- Needed: the seat for both rear casters of an 85 kg robot, 150 a year.
- Datum: the point midway between the two caster swivels, which stand 154 to either side.
- Each caster has a top plate of 100 x 80 and 5 thick, with four M8 screws at 80 lengthwise by 60 across.
- Above, it is welded to two aluminium frame rails, which run lengthwise from 155 to 185 on each side.
- A tail floor below hangs on it by two M6 screws, 43 behind the datum and 60 to either side.
- Across, there is room for 196 to either side.
- One caster may push up with 800 N. Its swivel stands 16 inside the middle of the rail, and its wheel trails the swivel by 35 in any direction.
- Rain and road dirt reach it.

One plate across both rails keeps the two casters in one plane and braces the tail, which two separate pads would not do. It has to be welded to aluminium rails, so it is 6061 plate, laser-cut, with its threads drilled and tapped in a jig.

The threads set the thickness. At 10 mm, an M8 x 14 screw through the caster's 5 mm plate finds 9 mm of thread and stops short of the rail above. The plate is 112 x 386, which leaves 9 mm from the outermost M8 centres to the edge. These four threads open at 180 to 188 from the middle, right across the rails' outer edges at 185, where a full weld would fill them. Along those edges the weld therefore stops 10 mm short of each thread, which leaves one run of 80 - 8 - 20 = 52 mm between the two on each side; along the inner edges it runs through. With its wheel turned inward, a caster pushes up 36 inside the rail's inner edge and pulls on the short run, 30 to the other side, with 800 x 36 / 30 = 960 N. In a 3 mm fillet, 2.1 mm thick at the throat, that is 960 / (52 x 2.1) = 9 MPa, far below the 80 MPa or so at which 6061 yields beside a weld.

A window of 60 x 170 in the middle saves about 0.27 kg and leaves two strips of 26 mm. The rear strip has the two M6 threads on its centre line. With its wheel turned inward, a caster pushes up 16 + 35 = 51 from the rail's middle, which gives 800 x 51 = 40,800 N mm. Even if the strips carry all of it, each takes half, 20,400 N mm. At an M6 thread 20 mm of width is left, so the stress there is 20,400 / (20 x 10² / 6) = 61 MPa, about a quarter of the 240 MPa at which 6061-T6 yields.

The part in build123d (millimetres):

```python
"""Caster plate."""

import math
from build123d import *

Z = Vector(0, 0, 1)
SIDES = (-1, 1)
PITCH = {2.5: 0.45, 3: 0.5, 4: 0.7, 5: 0.8, 6: 1, 8: 1.25, 10: 1.5, 12: 1.75}


def tan(degrees):
    return math.tan(math.radians(degrees))


def grid(width, height, at=(0, 0)):
    """The four corners of a rectangular hole pattern."""
    return [(at[0] + a * width / 2, at[1] + b * height / 2) for a in SIDES for b in SIDES]


SHELL_WALL = 5
SHELL_HALF = 201
SHELL_PLAY = 3
FRAME_HALF = SHELL_HALF - SHELL_WALL - SHELL_PLAY
TAIL_SCREW = (-488, 60)
CASTER_X = -445
CASTER_Y = 154
CASTER_HOLES = (80, 60)
CASTER_PLATE_T = 10


def along(at, way):
    """The place at which a piece's z axis points that way."""
    return Plane(Vector(at), z_dir=Vector(way)).location


def turned(profile):
    """The solid that a profile of (radius, z) gives about z."""
    return Solid.revolve(Plane.XZ * Face(Wire.make_polygon(profile)), 360, Axis.Z)


def hole(at, way, d, depth, **more):
    """One hole: its mouth, its way into the piece, and tap, through, ream, sink or counterbore (d, depth) if it has them."""
    return dict(at=Vector(at), way=Vector(way).normalized(), d=d, depth=depth, **more)


def hole_depth(h):
    """The depth at full diameter: a blind thread has room for the tap's lead."""
    return h["depth"] + (3 * PITCH[h["d"]] if h.get("tap") and not h.get("through") else 0)


def drill(holes):
    """Cuts holes in the piece that is being built."""
    tools = []
    for h in holes:
        r, depth = h["d"] / 2, h["depth"]
        mouth = [(0, -0.5), (r, -0.5)]
        if "sink" in h:
            mouth = [(0, -0.5), (h["sink"] / 2, -0.5), (h["sink"] / 2, 0), (r, h["sink"] / 2 - r)]
        if "counterbore" in h:
            wide, deep = h["counterbore"]
            mouth = [(0, -0.5), (wide / 2, -0.5), (wide / 2, deep), (r, deep)]
        end = [(r, depth), (0, depth)]
        if h.get("tap") and not h.get("through"):
            core = r - PITCH[h["d"]] / 2
            end = [(r, depth), (core, depth), (core, hole_depth(h)), (0, hole_depth(h) + core * tan(31))]
        tools.append(along(h["at"], h["way"]) * turned(mouth + end))
    add(tools, mode=Mode.SUBTRACT)


def caster_plate_holes():
    # The outer M8 threads open across the rails' outer edges: there only the middle 52 is welded, 10 short of each thread
    threads = [(at, 8) for s in SIDES for at in grid(*CASTER_HOLES, (0, s * CASTER_Y))] + [((TAIL_SCREW[0] - CASTER_X, s * TAIL_SCREW[1]), 6) for s in SIDES]
    return [hole((*at, CASTER_PLATE_T), -Z, d, CASTER_PLATE_T, tap=True, through=True) for at, d in threads]


with BuildPart() as plate:
    with BuildSketch():
        RectangleRounded(112, 2 * FRAME_HALF, 6)
        RectangleRounded(60, 170, 15, mode=Mode.SUBTRACT)
    extrude(amount=CASTER_PLATE_T)
    drill(caster_plate_holes())

result = plate.part
```
